A pair of gears, joined as one piece, idles on this fixed pin between two film rollers.

Heights are from the upper face of the plate that holds the pin.

- Plate: aluminium, 15 mm thick, with a reamed hole of 15.97 mm. Its underside must stay flush.
- Gear piece: from 3 to 52 mm high. It has a bronze bush at each end, 16 mm bore and 16 mm long; the bores close by up to 0.05 mm when the bushes are pressed in.
- It turns at about 180 rpm, needs some 0.4 mm of end play, and must come off for service.
- The teeth push with up to 500 N at 14 mm and 250 N at 43 mm height.
- A cover leaves 80 mm of height.
- Oil comes from the bushes alone. Order quantity: 300 a year.

At worst both tooth forces point the same way and bend the pin with 500 × 14 + 250 × 43 mm, about 18 N m. A 15.9 mm section then sees 45 MPa, which C45 carries as bought. The pin is turned from bar in one setting.

It has two diameters because it does two jobs. The foot, 16 mm and as long as the plate is thick, is pressed into the hole with 0.03 mm of interference. The journal is 15.9 mm: even where a bush has closed by 0.05 mm, 0.05 mm of running gap remains. A journal of 16 mm would seize there.

Between them a collar of 24 × 3 mm stops the press at the right depth and carries the gears at their height. A circlip groove begins 49.4 mm above the collar, which gives the 0.4 mm of end play and lets the gears be lifted off with pliers.

CAD program (CadQuery, mm):

```python
"""Counter stud."""

import cadquery as cq

FLOAT = 0.4  # end play before a circlip
PLATE_T = 15
ROOF_Z = 622
LID_Z = ROOF_Z + PLATE_T
COUNTER_Z = 640
COUNTER_BUSH = (16, 22, 16)
COUNTER_JOURNAL = 15.9
GEAR_TOP_Z = 689

d, collar, clip = COUNTER_BUSH[0], COUNTER_Z - LID_Z, GEAR_TOP_Z + FLOAT - LID_Z

stud = (
    cq.Workplane("XZ")
    .polyline([
        (0, -PLATE_T),
        (d / 2, -PLATE_T),
        (d / 2, 0),
        (24 / 2, 0),
        (24 / 2, collar),
        (COUNTER_JOURNAL / 2, collar),
        (COUNTER_JOURNAL / 2, clip),
        (15.2 / 2, clip),
        (15.2 / 2, clip + 1.1),
        (COUNTER_JOURNAL / 2, clip + 1.1),
        (COUNTER_JOURNAL / 2, clip + 4),
        (0, clip + 4),
    ])
    .close()
    .revolve(360, (0, 0, 0), (0, 1, 0))
)
stud = stud.faces("<Z or >Z").edges("%CIRCLE").chamfer(0.8)
stud = stud.edges(cq.selectors.RadiusNthSelector(-1)).edges(">Z").chamfer(0.3)

result = stud
```
